A tracked cleaning robot needs a wheel at the undriven end of each rubber track, where the toothed belt turns back. We need 300 a year.

Positions are measured from the belt's middle plane.
- The belt runs on the tips of its teeth, at a diameter of 114.5 mm. The teeth are 70 mm wide.
- A guide rib on the belt, 12 mm wide, stands 3 mm inward from the tooth tips, in the middle.
- The wheel turns on two 6004 bearings (20 × 42 × 12 mm). Their inner faces lie at ±22 mm, against a 24 mm shoulder of the fixed axle.
- The frame's plates stand at ±51 mm.
- Each strand of the belt pulls with up to 580 N, so allow 1.16 kN across the axle at 62.5 rpm.
- It works outdoors in water and grit.
- The machine is carried by hand, so weight counts.

The wheel must carry 1.16 kN, guide the belt and stay light. I turn it from 6061 bar and anodise it, since it runs wet.

The rim is 114.5 mm across and 68 mm wide, almost the full width of the teeth. It needs no teeth, as it drives nothing. A groove 14 mm wide and 4 mm deep leaves the guide rib 1 mm on each side and below.

The load turns relative to the outer rings, so these are pressed into seats of 41.98 mm, 12 mm deep. Between the seats the bore is 36 mm, which leaves a 3 mm shoulder for each ring and clears the axle.

Eight through holes of 22 mm on a 37 mm radius take out 8 × 380 mm² × 68 mm, or 0.56 kg. They leave 5 mm of wall at the bearing seats, 5.2 mm under the groove and 6.3 mm between holes.

The part in CadQuery (millimetres):

```python
"""Idler."""

import cadquery as cq

BEARINGS = {"6004": (20, 42, 12)}
EDGE = 0.5  # lead-in chamfer
WHEEL_SEAT = 0.02
BELT_TOOTH = 5
GROOVE_W = 14
GROOVE_DEPTH = 4
PULLEY_D = 124.5
PULLEY_W = 68
IDLER_D = PULLEY_D - 2 * BELT_TOOTH
WHEEL_WINDOWS = 8
WHEEL_WINDOW_R = 37
IDLER_WINDOW_D = 22
BORE_D = 36

_, bearing_d, seat_depth = BEARINGS["6004"]
seat_r = (bearing_d - WHEEL_SEAT) / 2
bore_r = BORE_D / 2
wheel_r = IDLER_D / 2
top = PULLEY_W / 2
seat_floor = top - seat_depth

# (r, z) of the upper half, from the bore out to the groove for the belt's guide
half = [
    (bore_r, seat_floor - EDGE),
    (bore_r + EDGE, seat_floor),
    (seat_r, seat_floor),
    (seat_r, top - EDGE),
    (seat_r + EDGE, top),
    (wheel_r - EDGE, top),
    (wheel_r, top - EDGE),
    (wheel_r, GROOVE_W / 2),
    (wheel_r - GROOVE_DEPTH, GROOVE_W / 2),
]

result = (
    cq.Workplane("XZ")
    .polyline(half + [(r, -z) for r, z in reversed(half)])
    .close()
    .revolve(360, (0, 0), (0, 1))
    .faces(">Z")
    .workplane(origin=(0, 0, 0))
    .polarArray(WHEEL_WINDOW_R, 0, 360, WHEEL_WINDOWS)
    .hole(IDLER_WINDOW_D)
)
```
